A quadcopter lands on its battery, which is strapped under a small plate. This part lies between the two: it keeps the battery from sliding and protects it from the screw heads.

- Plate, seen from below, centred on the origin: 27 mm long in y. It is 16 mm wide out to y = ±9.2 and 13 mm wide beyond.
- Screw heads on the plate at (±5.4, ±6.6), 5.7 mm across and 1.65 mm high. With the battery off, a hex key must reach them while this part stays in place.
- Battery: soft-cased, 25 x 44 mm, 42 g. It pulls with 2.3 N in hard turns.
- An 8 mm strap squeezes the stack together at y = 0.
- Outdoors, 0 to 35 °C, grass and dust; 2,000 a year.

The screw heads set the thickness. At 3 mm, the pad keeps the battery 1.35 mm off them, which leaves room for the squeeze of strap and landing. Chloroprene rubber grips the battery's sleeve and stands outdoor use.

The pad follows the plate's outline, so the strap has no loose edge to roll up. At each screw a notch 6.4 mm wide clears the head by 0.35 mm. The notches open to the side, because the heads overhang the plate's edge by 0.25 mm and leave no room for closed holes. A web 4.4 mm wide between the notches keeps the pad in one piece.

A flat outline with no small holes suits a steel-rule die, cut from self-adhesive sheet. The notches' inner corners have a 3 mm radius, nearly that of the heads, and the outer corners at least 0.8 mm.

The part in CadQuery (millimetres):

```python
"""Battery pad. Keeps the pack off the screw heads."""

import cadquery as cq

ARM_SCREW_AT = (5.4, 6.6)
PACK_PLATE, PACK_PLATE_R, PACK_PLATE_END_W = (16, 27), 2, 13  # the battery plate's width and length, corner radius, and width at its narrow ends
PACK_PAD_T, PACK_PAD_NOTCH = 3, 6.4

x, y = ARM_SCREW_AT
notch_end = y + PACK_PAD_NOTCH / 2

# the battery plate's outline: narrow ends, and a wide middle that stops within the notches
pad = (
    cq.Workplane("XY")
    .rect(PACK_PLATE_END_W, PACK_PLATE[1])
    .extrude(PACK_PAD_T)
    .edges("|Z")
    .fillet(PACK_PLATE_R)
    .union(cq.Workplane("XY").rect(PACK_PLATE[0], 2 * y).extrude(PACK_PAD_T))
)

# four notches for the screw heads
notches = (
    cq.Workplane("XY")
    .rarray(2 * x, 2 * y, 2, 2)
    .rect(PACK_PAD_NOTCH, PACK_PAD_NOTCH)
    .extrude(PACK_PAD_T)
)
pad = pad.cut(notches)

# the notches' inner corners, then their mouths
pad = (
    pad.edges("|Z")
    .filter(lambda e: abs(e.Center().x) < x and abs(e.Center().y) < notch_end + 0.1)
    .fillet(3)
)
pad = (
    pad.edges("|Z")
    .filter(lambda e: abs(e.Center().x) > x and abs(e.Center().y) < notch_end + 0.1)
    .fillet(0.8)
)

result = pad
```
